- Job: close the rear of a robot's spring balancer, and catch its piston when the rod is unpinned for service.
- Measure z along the cylinder from the balancer's swing axis, rearward.
- Front housing: joint face at z 150, with a bore of 344, 6 deep. Twelve M12 threads on a 390 mm circle, three at each quarter, 8° apart.
- Moving inside: springs 324 across, and a piston 296 across whose back comes to z 514 in normal work. A screw head on a 56 mm sleeve stands 78 behind it.
- With the rod free, the springs push the piston back with 41 kN. It may travel no more than 10 mm further.
- End cap: a 222 mm flange at z 548, with eight M8 on a 194 mm circle. A press tool takes the cap's place at assembly, and works on the piston's screw. It holds the piston's back at z 464, against 50 kN from the springs.
- The finished balancer, about 400 kg, needs a lifting point here.
- Hosed down between hires; 400 a year.

In normal work this housing carries almost nothing; its real loads come at assembly and in service. A ledge at z 520 stands 6 mm behind the piston and takes the 41 kN. The twelve screws then share it at 3.4 kN each. The press tool pulls harder, with 50 kN: 4.2 kN on each of the twelve, and 6.3 kN on each of the cap's M8 threads, where a class 8.8 screw has a proof load of 21 kN.

The 41 kN is the load of a piston at rest. If the pin is drawn under load, the springs drive the piston across the 6 mm with about 250 J (42 kN x 6 mm), and it strikes with far more than 41 kN; ledge and screws are not reckoned for that blow. So in service too the press tool must take the load before the pin is drawn, and then ease the piston onto the ledge.

Ductile iron, sand cast lying round a core, gives barrel, ledge and lugs together. The bore of 332 clears the springs by 4 mm, and the wall is 12. The end is 28 thick at the ledge, with an opening of 120 for the sleeve, the screw head and the press tool.

A spigot of 343.8, 5 long, centres the housing on its partner. The screws pass through lugs 28 thick, whose faces are milled so that the heads sit flat.

The lifting lug is cast on, with a 12 mm hole. Machining is kept to the two ends, the lugs' faces and the holes.

The model, in FreeCAD:

```python
"""Balancer rear housing."""

import math
import FreeCAD as App
import Part
from FreeCAD import Vector

STOCK, DRAFT = 3, 1.2  # left on cast faces that are machined; degrees on walls that a pattern draws
PITCH = {8: 1.25}
CLEARANCE = {12: 13.5}
DRILL_POINT = 140
PILOT_DEPTH = 5
BALANCER_JOINT = 150
BALANCER_END = 548
BALANCER_D, BALANCER_BORE, BALANCER_PILOT, BALANCER_LUG = 356, 332, 344, 210
REAR_SKIN = [(0, BALANCER_JOINT - PILOT_DEPTH - STOCK), (190, BALANCER_JOINT - PILOT_DEPTH - STOCK), (190, 176, -2), (BALANCER_D / 2 + 2, 177), (BALANCER_D / 2, 200), (BALANCER_D / 2, 470, 20), (186, 484, 10), (186, BALANCER_END - 6, 30), (118, BALANCER_END - 2, 0), (116, BALANCER_END + STOCK), (0, BALANCER_END + STOCK)]
CAP_T = 10
CAP_PILOT = 120
LIFTING_LUG = (-192, 263)
SCREW_GRIP = 28
Z = Vector(0, 0, 1)


def spot(axis, level, at=(0, 0)):
    return Vector(*{"x": (level, at[0], at[1]), "y": (at[0], level, at[1]), "z": (at[0], at[1], level)}[axis])


def polar(radius, angle):
    return (radius * math.cos(math.radians(angle)), radius * math.sin(math.radians(angle)))


def ring(d, count):
    return [polar(d / 2, 360 * k / count) for k in range(count)]


def clusters(d, middles, offsets):
    return [polar(d / 2, middle + offset) for middle in middles for offset in offsets]


def outline(axis, level, points):
    """A polygon across an axis, of corners (u, v) or (u, v, radius); a negative radius is a chamfer."""
    arcs = []
    for before, here, after in zip(points[-1:] + points[:-1], points, points[1:] + points[:1]):
        p, radius = spot(axis, level, here[:2]), here[2] if len(here) > 2 else 0
        a = (spot(axis, level, before[:2]) - p).normalize()
        b = (spot(axis, level, after[:2]) - p).normalize()
        if radius > 0:
            half = a.getAngle(b) / 2
            reach = radius / math.tan(half)
            middle = p + (a + b).normalize() * (radius * (1 / math.sin(half) - 1))
            arcs.append((p + a * reach, middle, p + b * reach))
        else:
            arcs.append((p - a * radius, None, p - b * radius))

    edges = []
    for (a, m, b), following in zip(arcs, arcs[1:] + arcs[:1]):
        if (a - b).Length > 1e-3:
            edges.append(Part.makeLine(a, b) if m is None else Part.Arc(a, m, b).toShape())
        if (b - following[0]).Length > 1e-3:
            edges.append(Part.makeLine(b, following[0]))
    return Part.Face(Part.Wire(edges))


def pad(axis, a, b, points, edges=(0, 0)):
    """An outline extruded along an axis from a to b, with its rims at a and at b rounded."""
    solid = outline(axis, a, points).extrude(spot(axis, b - a))
    for level, radius in zip((a, b), edges):
        if radius:
            rim = [e for e in solid.Edges if abs(e.CenterOfMass.dot(spot(axis, 1)) - level) < 1e-3]
            solid = solid.makeFillet(radius, rim)
    return solid


def turned(profile):
    """A profile of (radius, level) corners revolved about the z axis."""
    return outline("y", 0, profile).revolve(Vector(), Z, 360)


def collar(inner, outer, low, high):
    return turned([(inner, low), (outer, low), (outer, high), (inner, high)])


def balancer_lugs(a, b, edges):
    lug = pad("z", a, b, [(150, -112), (BALANCER_LUG, -40, 14), (BALANCER_LUG, 40, 14), (150, 112)], edges)
    return [lug.rotated(Vector(), Z, angle) for angle in (0, 90, 180, 270)]


def lifting_lug():
    tip = 8 - 40 * math.tan(math.radians(DRAFT))
    drafted = pad("z", 228, 298, [(-170, -8), (-210, -tip), (-210, tip), (-170, 8)])
    return drafted.common(pad("y", -9, 9, [(-170, 232), (-206, 250, 14), (-206, 276, 14), (-170, 296)]))


def balancer_rear_blank():
    housing = turned(REAR_SKIN).multiFuse([
        *balancer_lugs(BALANCER_JOINT - STOCK, BALANCER_JOINT + SCREW_GRIP + STOCK, (0, 2)),
        lifting_lug(),
        pad("y", -42, 42, [(110, 470), (192, 470, 4), (192, BALANCER_END - 1, 6), (110, BALANCER_END - 1)], (3, 3)),
        *[pad("x", -3, 3, [(side * 120, 190), (side * 181, 190), (side * 181, 470), (side * 188, 484), (side * 188, BALANCER_END - 4, 30), (side * 120, BALANCER_END)], (2, 2)) for side in (-1, 1)],
    ]).removeSplitter()
    core = turned([(0, 130), (BALANCER_BORE / 2, 130), (BALANCER_BORE / 2, BALANCER_END - 28, -10), (CAP_PILOT / 2 - STOCK, BALANCER_END - 28), (CAP_PILOT / 2 - STOCK, BALANCER_END + 10), (0, BALANCER_END + 10)])
    return housing.cut(core).removeSplitter()


def joint_screw_holes():
    hole = Part.makeCylinder(CLEARANCE[12] / 2, SCREW_GRIP + 2 * STOCK + 1, Vector(0, 0, BALANCER_JOINT - STOCK))
    return [hole.translated(Vector(x, y, 0)) for x, y in clusters(390, (0, 90, 180, 270), (-8, 0, 8))]


def cap_screw_holes():
    """Tapped M8 holes, drilled three pitches deeper than the thread."""
    r, core = 8 / 2, (8 - PITCH[8]) / 2
    depth = math.ceil(25 - CAP_T + 2 * PITCH[8])
    drill_depth = depth + 3 * PITCH[8]
    point = core / math.tan(math.radians(DRILL_POINT / 2))
    hole = turned([(0, STOCK), (r, STOCK), (r, -depth), (core, -depth), (core, -drill_depth), (0, -drill_depth - point)])
    return [hole.translated(Vector(x, y, BALANCER_END)) for x, y in ring(194, 8)]


BALANCER_REAR_CUTS = [
    # end of the spigot
    Part.makeBox(384, 384, STOCK + 1, Vector(-192, -192, BALANCER_JOINT - PILOT_DEPTH - STOCK - 1)),
    # spigot and joint face
    collar((BALANCER_PILOT - 0.2) / 2, BALANCER_LUG + 8, BALANCER_JOINT - PILOT_DEPTH - 1, BALANCER_JOINT),
    # face for the screw heads
    collar(366 / 2, BALANCER_LUG + 8, BALANCER_JOINT + SCREW_GRIP, BALANCER_JOINT + SCREW_GRIP + STOCK + 1),
    # joint screws
    *joint_screw_holes(),
    # cap face
    Part.makeCylinder(240 / 2, STOCK + 1, Vector(0, 0, BALANCER_END)),
    # cap bore
    Part.makeCylinder(CAP_PILOT / 2, 30, Vector(0, 0, BALANCER_END - 30)),
    # cap screws
    *cap_screw_holes(),
    # lifting hole
    Part.makeCylinder(12 / 2, 18 + STOCK, spot("y", -10, LIFTING_LUG), Vector(0, 1, 0)),
]

result = balancer_rear_blank().cut(BALANCER_REAR_CUTS).removeSplitter()
Part.show(result)
```
